- Job: main cross member of a hanging vacuum lifter. It joins the handle, the hanger's plate and the tilt gear, and stores part of the reserve vacuum: at least 0.7 litres at -0.85 bar, airtight.
- Datum: the member's middle; x to the operator, y along it, z up.
- Two 30 mm square handle rails butt on its front at y = ±100. Vacuum must pass into both.
- A 15 mm plate is welded to its front between the rails.
- Fork plates, 12 mm thick, are centred at y = ±149.5 and ±188.5.
- End plates have their inner faces at y = ±305.5.
- Vacuum connections of 20 mm outside diameter: on top at x = -6.5, y = 175; underneath at x = -6.5, y = -108.
- Each end plate brings in up to 1.76 kN from a cylinder, 94 mm in front of the axis.
- 60 a year, for indoor use.

The member has to resist twisting and hold vacuum, and a closed tube does both. I take S235 rectangular tube, 50 x 40 x 4 mm, sawn square to 611 mm so that the end plates close it.

The cylinder's force twists it with 1.76 kN x 94 mm = 165 N m. Over 2 x 46 x 36 x 4 mm³ that is 12 N/mm², so strength is no concern. The bore of 42 x 32 mm gives 0.82 litres.

The flat of the front wall is 30 mm high, as high as the rails, and the rounded corners above and below it take the airtight weld. The 50 mm depth gives the 20 mm connections a flat seat.

Two 16 mm holes in the front wall open into the rails. Two 11 mm holes, one up and one down, serve the connections. Each goes through one wall only, because a hole in the opposite wall would have to be sealed again. All four are drilled in a jig.

The part in build123d (millimetres):

```python
"""Crossbar. Sealed by the end plates, it is part of the vacuum reserve."""

from build123d import *

END_PLAY = 1
CYL_Y = 250
BLOCK_W = 103
BAR_X, BAR_W, BAR_H, BAR_WALL, BAR_R = 83, 50, 40, 4, 5
CHEEK_GAP = BLOCK_W / 2 + END_PLAY + 3  # from a cylinder's axis to its end plate, over the 3 mm flange of the bush between them
BAR_END = CYL_Y + CHEEK_GAP
BOSS_HOLE = 11
BOSS_X = 76.5
INTAKE_Y = 175
LINK_Y = -108
DUCT_D = 16  # opens the crossbar into the rails
RAIL_Y = 100
MIN, MAX = (Align.CENTER, Align.CENTER, Align.MIN), (Align.CENTER, Align.CENTER, Align.MAX)

with BuildPart() as bar:
    with BuildSketch(Plane.XZ):
        RectangleRounded(BAR_W, BAR_H, BAR_R)
        RectangleRounded(BAR_W - 2 * BAR_WALL, BAR_H - 2 * BAR_WALL, BAR_R - BAR_WALL, mode=Mode.SUBTRACT)
    extrude(amount=BAR_END, both=True)
    with Locations((BOSS_X - BAR_X, INTAKE_Y, 0)):
        Cylinder(BOSS_HOLE / 2, BAR_H, align=MIN, mode=Mode.SUBTRACT)
    with Locations((BOSS_X - BAR_X, LINK_Y, 0)):
        Cylinder(BOSS_HOLE / 2, BAR_H, align=MAX, mode=Mode.SUBTRACT)
    with BuildSketch(Plane.YZ):
        with Locations((-RAIL_Y, 0), (RAIL_Y, 0)):
            Circle(DUCT_D / 2)
    extrude(amount=BAR_W, mode=Mode.SUBTRACT)

result = bar.part
```
